Objects held in a prosthetic hand rest on this part, which covers most of the palm and also hides screws and service openings, so it must come off and go back; peelable adhesive holds it. It fills a recess 1.5 mm below the palm's curved skin; measured from the wrist's centre, x toward the thumb and z toward the fingertips, the recess has corners at (−40.5, 83.2), (−34, 31), (−3.5, 23.5), (24.5, 81) and (23, 86.6), and its thumb side bows through (−4.5, 35) and (0, 59.5) along a neighbouring soft piece. Expect 80 N pressed into it by an 8 kg load, daily rubbing and skin grease, and a need for 200 a year.

The surface must grip, wear well and bend enough to be peeled out of its recess. TPU does all three, and moulding gives it a closed skin that wipes clean. A two-part mould is enough for a thin shell.

The back follows the recess floor and the front continues the palm's skin, so the base is 1.5 mm thick throughout and its edges lie flush. Grip comes from sixteen ribs that slant across the palm and stand up to 0.95 mm proud. They are 1.7 to 4.5 mm wide at the foot, broad enough not to fold over under a sliding load. Because they slant, an object that slips toward the fingers or sideways meets their flanks.

Another rib, 1.7 mm wide, follows the thumb side just inside the edge, and a narrow one runs along the finger side. They stiffen the borders where peeling starts. The ribs have rounded tops and ends. Their roots are hollowed to a radius of 0.3 to 0.4 mm, because flanks that dropped straight onto the base would leave a sharp inside corner, where a tear can start and grease collects. The hollow lies within each rib's own width, so the ribs stay clear of each other and of the pad's edge. It meets the base at about 35 degrees, is tighter on the shortest rib, and fades over the last 2 mm of every rib. The corners left there are outer edges in the mould, where they are stoned to a radius of 0.3 mm.

The model, in CadQuery:

```python
"""Palm pad."""

import math
import cadquery as cq

PALM = [(6.8, -27.5, 27.5, -27.5, 27.5, 2, 2, 0), (9.5, -27.6, 27.6, -27.5, 27.5, 2, 2, 0.7), (14.5, -31.3, 30.5, -27.6, 27.4, 2.2, 2.2, 8.5),
        (22.5, -36.4, 33, -27, 27, 2.6, 2.8, 10), (31, -39, 33.5, -25, 26.2, 3, 3.6, 8), (47, -41.6, 33, -21.5, 24.4, 3.4, 4, 11),
        (57, -42.7, 32.5, -19.8, 22.9, 3.6, 4, 13), (68, -43.8, 31.6, -18.2, 20.8, 3.7, 4, 6), (79, -45, 29.5, -16.4, 18, 3.8, 4, 0.5),
        (86, -44.6, 28, -14.6, 15.2, 3.8, 4.5, 0), (91, -44.4, 27.2, -11.5, 13, 3.8, 5, 0), (98, -44.2, 26.4, -6, 10.2, 3.8, 6, 0)]
SWELL_AT, SWELL_WAY, SWELL_WIDE = -43, (0.52, -0.85), 17  # bearing on the section, direction, half width
PAD = 1.5
PAD_ARC = [(24.5, 81), (16, 76), (7.5, 69), (0, 59.5), (-3.8, 47.5), (-4.5, 35), (-3.5, 23.5)]
PAD_SEAM = [PAD_ARC[k:k + 3] for k in (0, 2, 4)]
PAD_EDGE = [[(-40.5, 83.2), (-40.3, 72), (-39.3, 55.5), (-37, 41), (-34, 31)], [(-34, 31), (-27, 26), (-18, 23.5), (-3.5, 23.5)],
            [(24.5, 81), (23, 86.6)], [(23, 86.6), (3, 87.9), (-13, 86.2), (-28, 84.3), (-40.5, 83.2)]]
RIB_HIGH = 1.1
ROOT = [(0, 0), (0.06, 0.11), (0.2, 0.205), (0.3, 0.34), (0.345, 0.5)]  # hollow at a rib's root, from its buried edge: inward and up, as shares of the rib's height
PALM_RIBS = [([(14, 85.5), (16.5, 83.5), (19, 81.5)], 2, 2), ([(9.5, 85), (12.5, 82.5), (16, 79.5)], 2.2, 2.2),
             ([(4.5, 85), (9, 81.5), (13, 77.5)], 2.4, 2.6), ([(-1.5, 85), (4.5, 80.5), (10, 75.5)], 3, 3),
             ([(-7.5, 84), (0, 78.5), (7, 72.5)], 3.5, 3), ([(-15, 83), (-5, 77), (4, 70)], 3.9, 3.5),
             ([(-23.5, 81.5), (-10.5, 75), (1, 66.5)], 4.1, 3.5), ([(-32.5, 80), (-16, 73), (-1.5, 63)], 4.2, 3.9),
             ([(-38.5, 76.5), (-20, 69), (-4, 58.5)], 4.5, 4.2), ([(-38.5, 71), (-21, 64.5), (-5.5, 53.5)], 4.4, 4.2),
             ([(-38.5, 65.5), (-21.5, 59), (-7.5, 47.5)], 4.4, 4.5), ([(-37.5, 59.5), (-21, 52.5), (-8, 41)], 4.5, 4.5),
             ([(-36.5, 53.5), (-20.5, 46), (-8.5, 33)], 4.5, 4.7), ([(-35.5, 47), (-21, 39), (-10, 26.5)], 4.2, 4.2),
             ([(-34.5, 41), (-24, 34.5), (-15.5, 25.5)], 4.2, 4.1), ([(-33, 35), (-27.5, 31), (-22, 26.5)], 3.5, 3.1),
             ([(-39, 82), (-28, 83), (-13, 85), (3, 87), (21.5, 86)], 2, 1.4), ([(-39, 79.5), (-36.5, 80), (-34, 80.5)], 1.6, 1.2)]
PAD_RIM = 1.4, 2  # the rib along the arc: distance, width


def between(rows, s, stops=None):
    """The row at s, on curves that pass through the rows and never overshoot them."""
    stops = stops or [r[0] for r in rows]
    rates = [[(v - u) / (t1 - t0) for u, v in zip(a, b)] for a, b, t0, t1 in zip(rows, rows[1:], stops, stops[1:])]
    slopes = [rates[0], *([2 * p * q / (p + q) if p * q > 0 else 0 for p, q in zip(a, b)] for a, b in zip(rates, rates[1:])), rates[-1]]
    k = sum(s > t for t in stops[1:-1])
    h = stops[k + 1] - stops[k]
    t = (s - stops[k]) / h
    return [(1 + 2 * t) * (1 - t) ** 2 * a + t * (1 - t) ** 2 * h * p + t * t * (3 - 2 * t) * b + t * t * (t - 1) * h * q
            for a, b, p, q in zip(rows[k], rows[k + 1], slopes[k], slopes[k + 1])]


def squarish(degrees, n):
    """A point of the unit superellipse: n = 2 is round, 6 nearly square."""
    c, s = math.cos(math.radians(degrees)), math.sin(math.radians(degrees))
    r = (abs(c) ** n + abs(s) ** n) ** (-1 / n)
    return r * c, r * s


def hoop(points):
    return cq.Wire.assembleEdges([cq.Edge.makeSpline(points, periodic=True, parameters=list(range(len(points) + 1)))])


def bead(stations):
    """A rounded ridge with hollowed roots through stations (point, outward normal, width, height)."""
    hoops = []
    for k, (at, normal, wide, high) in enumerate(stations):
        along = stations[min(k + 1, len(stations) - 1)][0] - stations[max(k - 1, 0)][0]
        across, section = normal.cross(along).normalized(), rib_section(wide / 2, high)
        hoops.append(hoop([at + across * x + normal * y for x, y in section + [(-x, y) for x, y in section[-2:0:-1]]]))
    return cq.Solid.makeLoft(hoops)


def palm_point(z, degrees):
    _, x0, x1, y0, y1, n_palm, n_back, swell = between(PALM, z)

    def plain(a):
        back = (1 + math.tanh(3 * math.sin(math.radians(a)))) / 2
        u, v = squarish(a, n_palm + (n_back - n_palm) * back)
        return cq.Vector((x0 + x1) / 2 + (x1 - x0) / 2 * u, (y0 + y1) / 2 + (y1 - y0) / 2 * v, z)

    at = plain(degrees)
    return at + cq.Vector(*SWELL_WAY) * (swell * math.exp(-((at - plain(SWELL_AT)).Length / SWELL_WIDE) ** 2))


def palm_normal(z, degrees):
    at = palm_point(z, degrees)
    return (palm_point(z, degrees + 0.1) - at).cross(palm_point(z + 0.1, degrees) - at).normalized()


def palm_body(under=0.0, z0=PALM[0][0], z1=PALM[-1][0]):
    """The palm's skin, or the surface so far under it."""
    count, hoops = round((z1 - z0) / 3.2), []
    for z in (z0 + (z1 - z0) * k / count for k in range(count + 1)):
        points = []
        for degrees in range(180, 540, 10):
            n = palm_normal(z, degrees) if under else cq.Vector(1, 0, 0)
            points.append(palm_point(z, degrees) - cq.Vector(n.x, n.y) * (under / (n.x ** 2 + n.y ** 2)))
        hoops.append(hoop(points))
    return cq.Solid.makeLoft(hoops)


def on_skin(x, z):
    """Point and outward normal of the palm at x, z."""
    low, high = 0, 180
    for _ in range(16):
        mid = (low + high) / 2
        low, high = (mid, high) if palm_point(z, -mid).x > x else (low, mid)
    return palm_point(z, -low), palm_normal(z, -low)


def rib_section(half, high):
    """Half a rib's section, from the middle of its buried foot to its top: across, and outward."""
    foot = [(half * math.sin(t), -high * math.cos(t)) for t in map(math.radians, (0, 35, 60, 78))]
    hollow = [(half - high * x, high * y) for x, y in ROOT]
    side, rise = hollow[-1]
    crown = [(side * math.cos(t), rise + (high - rise) * math.sin(t)) for t in map(math.radians, (15, 33, 58))]
    return [*foot, *hollow, *crown, (0, high)]


def rib(line, wide0, wide1, high):
    """A ridge on the palm along a curve through (x, z) points, with rounded ends."""
    curve = cq.Edge.makeSpline([cq.Vector(x, z) for x, z in line])
    length = curve.Length()
    nose = min(2.2, length / 4)
    count = max(round((length - 2 * nose) / 4), 2)
    stops = [(0, 0.25), (0.35 * nose, 0.72), *((nose + (length - 2 * nose) * k / count, 1) for k in range(count + 1)), (length - 0.35 * nose, 0.72), (length, 0.25)]
    stations = []
    for s, full in stops:
        flat = curve.positionAt(s / length)
        at, normal = on_skin(flat.x, flat.y)
        sunk = 0.15 + 0.8 * (1 - full) ** 2  # the ends dive under the skin
        stations.append((at - normal * sunk, normal, (wide0 + (wide1 - wide0) * s / length) * full, high * full))
    return bead(stations)


def shadow(curves):
    """A prism from the palm's middle forward, bounded by curves through (x, z) points."""
    lines = [[cq.Vector(x, 0, z) for x, z in curve] for curve in curves]
    outline = cq.Wire.assembleEdges([cq.Edge.makeThreePointArc(*line) if len(line) == 3 else cq.Edge.makeSpline(line) for line in lines])
    return cq.Solid.extrudeLinear(outline, [], cq.Vector(0, -45, 0))


def under_pads():
    return palm_body(PAD, 13, 91)


def pad_form(edge, ribs, high=RIB_HIGH):
    """A pad's ribbed face, solid behind."""
    form = cq.Workplane(obj=palm_body()).intersect(cq.Workplane(obj=shadow(edge + PAD_SEAM)))
    ridges = [rib(line, wide0, wide1, min(high, 0.45 * wide0)) for line, wide0, wide1 in ribs]
    return cq.Workplane(obj=form.val().fuse(*ridges).clean())


def palm_pad_form():
    arc, (away, wide) = cq.Edge.makeSpline([cq.Vector(x, z) for x, z in PAD_ARC]), PAD_RIM
    rim = []
    for t in (0.02 + 0.95 * k / 8 for k in range(9)):
        p = arc.positionAt(t) + arc.tangentAt(t).cross(cq.Vector(0, 0, 1)) * away
        rim.append((p.x, p.y))
    return pad_form(PAD_EDGE, [*PALM_RIBS, (rim, wide, wide)])


result = palm_pad_form().cut(cq.Workplane(obj=under_pads()))
```
